Each end of a machine's push link is a fork 22 mm wide with a 10 mm reamed hole through both cheeks, and this piece hinges it to an eye with a 10 mm lined bush. One eye is 6 mm thick in an 8.4 mm gap with a 6 mm bush; the other is 10 mm thick in a 10.4 mm gap with an 8 mm bush. The link pushes with 2.55 kN while the joint swings slowly back and forth, 8 mm is free beside each cheek, service staff must be able to take the joint apart, and 300 pieces a year are needed to serve both ends.

One pin for both joints halves the variety, so its length follows the common fork width. I turn it from C45 bar: a 9.96 mm shank, 0.04 mm under the bore, with a 16 mm head 2.5 mm thick.

The groove begins 22.4 mm from the head, which leaves 0.4 mm of end play over the 22 mm fork. It is 1.1 mm wide and 8 mm in diameter, for a standard 1 mm E-clip that comes off with a simple tool. Beyond it the shank runs on to 25.9 mm, so the clip has a solid shoulder. Both ends have small chamfers.

Double shear is only 2,550 / (2 × 78) = 16 MPa. Bending governs: 1,275 N × 6.1 mm gives about 80 MPa at either eye. The shorter bush sees 2,550 / (10 × 6) = 43 MPa.

CAD program (build123d, mm):

```python
"""Link pin."""

from build123d import *

PIN_D = 10
PIN_PLAY = 0.04
PIN_GROOVE = 8
END_PLAY = 0.1
LEAD_IN = 0.4
LINK_W = 22
CLIP_GROOVE = 1.1
ON, UNDER = (Align.CENTER, Align.CENTER, Align.MIN), (Align.CENTER, Align.CENTER, Align.MAX)
PIN_GRIP = LINK_W + 4 * END_PLAY
grip = PIN_GRIP
tail = 3.5

with BuildPart() as pin:
    Cylinder(8, 2.5, align=ON)
    Cylinder((PIN_D - PIN_PLAY) / 2, grip + tail, align=UNDER)
    chamfer([pin.edges().sort_by(Axis.Z)[k] for k in (0, -1)], LEAD_IN)
    with BuildSketch(Plane.XY.offset(-grip)):
        Circle(PIN_D / 2)
        Circle(PIN_GROOVE / 2, mode=Mode.SUBTRACT)  # groove for DIN 6799 8
    extrude(amount=-CLIP_GROOVE, mode=Mode.SUBTRACT)

result = pin.part
```
